Each arm of a quadcopter holds one motor out from the body. One part must serve all four corners, two of them face down; 40,000 a year. Datum: motor axis, x outward along the arm; mm.

- Motor: four M3 screws on a 19 circle, at 45 degrees to x. Its lower bearing, on the axis, needs air.
- Side brace: two M3 screws at (-62.55, -9.8) and (-54.05, -9.8).
- Body: flat plates grip the root from x = -172 inward (at the front arms the upper one only from -180), with M3 screws at (-190.3, 0.4) and (-193.1, -13.3).
- Two 2.5 pins, held fast in the arm, locate it in the plates: (-197.9, -1.6) and (-183.3, -3.4).
- The opposite arm meets it at a plane through (-202.3, 0), at 54.5 degrees to x.
- Air passes the body at (-214.3, -16.9), 10 in diameter.
- Load: 42 N upward at the motor.

Bending at the root rules this part. I rout it from 8 mm phenolic laminate, 12 mm wide, which costs far less than carbon. The narrow part ends 171 mm from the motor: 42 N x 171 mm / 128 mm3 = 56 MPa. That is above the 50 MPa I allow for a lasting load, so 42 N is for bursts only and must be tested. At 8 GPa the tip rises about 17 mm, and about 20 mm at the front arms, which the upper plate holds down only from -180.

The root widens to take both screws and both pins, and stops short of the air passage. It is cut back 0.1 mm from the meeting plane, so that two arms never force each other apart. The pins sit in 2.48 mm reamed holes, 14.8 mm apart, and fix the arm's angle.

An ear carries the brace screws outside the 12 mm beam, which keeps their holes out of the loaded section. An 8 mm hole feeds air to the bearing. Inside corners beside the ear have 2.2 mm radii for a 4 mm cutter.

The part in FreeCAD (millimetres):

```python
"""Arm. One solid piece serves all four corners, two of them turned over. The motor's axis is the origin, x runs outward, the brace's ear lies at -y."""

import math
import FreeCAD as App
import Part
from FreeCAD import Vector

DIAGONAL, DIAGONAL_ANGLE = 430, 40
MOTOR_X = DIAGONAL / 2 * math.cos(math.radians(DIAGONAL_ANGLE))
MOTOR_Y = DIAGONAL / 2 * math.sin(math.radians(DIAGONAL_ANGLE))
ARM_ANGLE, ARM_W = 35.5, 12
ARM_T = 8
M3_HOLE = 3.2
LEAD_IN = 0.3
ROOT_SCREW = (9.5, 28)
STACK_PITCH = 30.5  # standard 30.5 x 30.5 flight stack
ROOT_GAP = 0.2  # between the butting roots of two arms
DOWELS = [(4.5, 22), (17.5, 29)]
DOWEL_D = 2.5
DOWEL_PRESS = 0.02
MOTOR_VENT = 8  # air to a motor's lower bearing
PAD_NECK, PAD_TIP, TIP_R = -22, 27.5, 2.2  # an arm's motor pad: where it begins, and its point
PAD_SIDE = [(-10.5, 11.5, 4), (-1, 9, 6), (6.5, 11, 3), (18, 6, 40)]  # along, across, radius
CORNER_R = 2.2  # inside corners of an arm, for a 4 mm cutter
EAR_U, EAR_V, EAR_PITCH = -58.3, -9.8, 8.5  # brace screws, along and across the arm from its motor
EAR_OUT, EAR_WALL = -13.5, 2  # the ear's outer edge, across the arm, and the wall beside its holes
MOTOR_PCD = 19  # standard base: four M3 on a 19 circle


def outline(corners):
    """A face through corners (x, y, radius)."""
    points = [Vector(x, y, 0) for x, y, r in corners]
    arcs = []
    for i, (x, y, r) in enumerate(corners):
        p = points[i]
        before = (points[i - 1] - p).normalize()
        after = (points[(i + 1) % len(points)] - p).normalize()
        half = before.getAngle(after) / 2
        length = r / math.tan(half)
        middle = (before + after).normalize() * (r / math.sin(half) - r)
        arcs.append((p + before * length, p + middle, p + after * length))
    edges = []
    for i, (start, middle, end) in enumerate(arcs):
        edges.append(Part.LineSegment(arcs[i - 1][2], start).toShape())
        edges.append(Part.Arc(start, middle, end).toShape())
    return Part.Face(Part.Wire(edges))


def polar(radius, angle):
    return radius * math.cos(math.radians(angle)), radius * math.sin(math.radians(angle))


def on_frame(u, v):
    """A point of the rear right arm, in the frame."""
    (ux, uy), (vx, vy) = polar(u, ARM_ANGLE), polar(v, ARM_ANGLE + 90)
    return MOTOR_X + ux + vx, MOTOR_Y + uy + vy


def on_arm(x, y):
    """A point of the frame, along and across the rear right arm."""
    c, s = polar(1, ARM_ANGLE)
    return (x - MOTOR_X) * c + (y - MOTOR_Y) * s, (y - MOTOR_Y) * c - (x - MOTOR_X) * s


def along_arm(x, v):
    """The point at x of the line that runs v beside the rear right arm's middle."""
    return on_frame((x - on_frame(0, v)[0]) / polar(1, ARM_ANGLE)[0], v)


STACK_SCREW = (STACK_PITCH / 2, STACK_PITCH / 2)
EAR_SCREWS = [(EAR_U + k * EAR_PITCH / 2, EAR_V) for k in (-1, 1)]
MOTOR_SCREWS = [polar(MOTOR_PCD / 2, 45 + 90 * k) for k in range(4)]


def lead_in(diameter):
    """The sizes of a through hole with a chamfered mouth."""
    return diameter / 2, diameter / 2 + LEAD_IN


edge, ear_from, ear_to = ARM_W / 2, EAR_SCREWS[0][0] - M3_HOLE / 2 - EAR_WALL, EAR_SCREWS[1][0] + M3_HOLE / 2 + EAR_WALL
side = [(PAD_NECK, edge, 8), *PAD_SIDE]
pad = [*side, (PAD_TIP, 0, TIP_R), *((u, -v, r) for u, v, r in reversed(side))]
ear = [(ear_to + 2.5, -edge, CORNER_R), (ear_to - 1, EAR_OUT, 3), (ear_from, EAR_OUT, 3), (ear_from, -edge, CORNER_R)]
root = [(*along_arm(29, -edge), 8), (20.5, 24, 6), (20.5, 10, 4), (9, 10, 4), (ROOT_GAP / 2, 19, 2), (*along_arm(ROOT_GAP / 2, edge), 1)]
arm = outline([*pad, *ear, *((*on_arm(x, y), r) for x, y, r in root)]).extrude(Vector(0, 0, ARM_T))

holes = [Part.makeCylinder(MOTOR_VENT / 2, ARM_T + 2, Vector(0, 0, -1))]
for x, y in [*MOTOR_SCREWS, *EAR_SCREWS, on_arm(*ROOT_SCREW), on_arm(*STACK_SCREW)]:
    holes.append(Part.makeCylinder(M3_HOLE / 2, ARM_T + 2, Vector(x, y, -1)))
arm = arm.cut(holes)

hole_r, mouth_r = lead_in(DOWEL_D - DOWEL_PRESS)
for x, y in [on_arm(*p) for p in DOWELS]:
    arm = arm.cut(Part.makeCylinder(hole_r, ARM_T + 2, Vector(x, y, -1)))
    arm = arm.cut(Part.makeCone(hole_r, mouth_r, LEAD_IN, Vector(x, y, ARM_T - LEAD_IN)))

result = arm
Part.show(result)
```
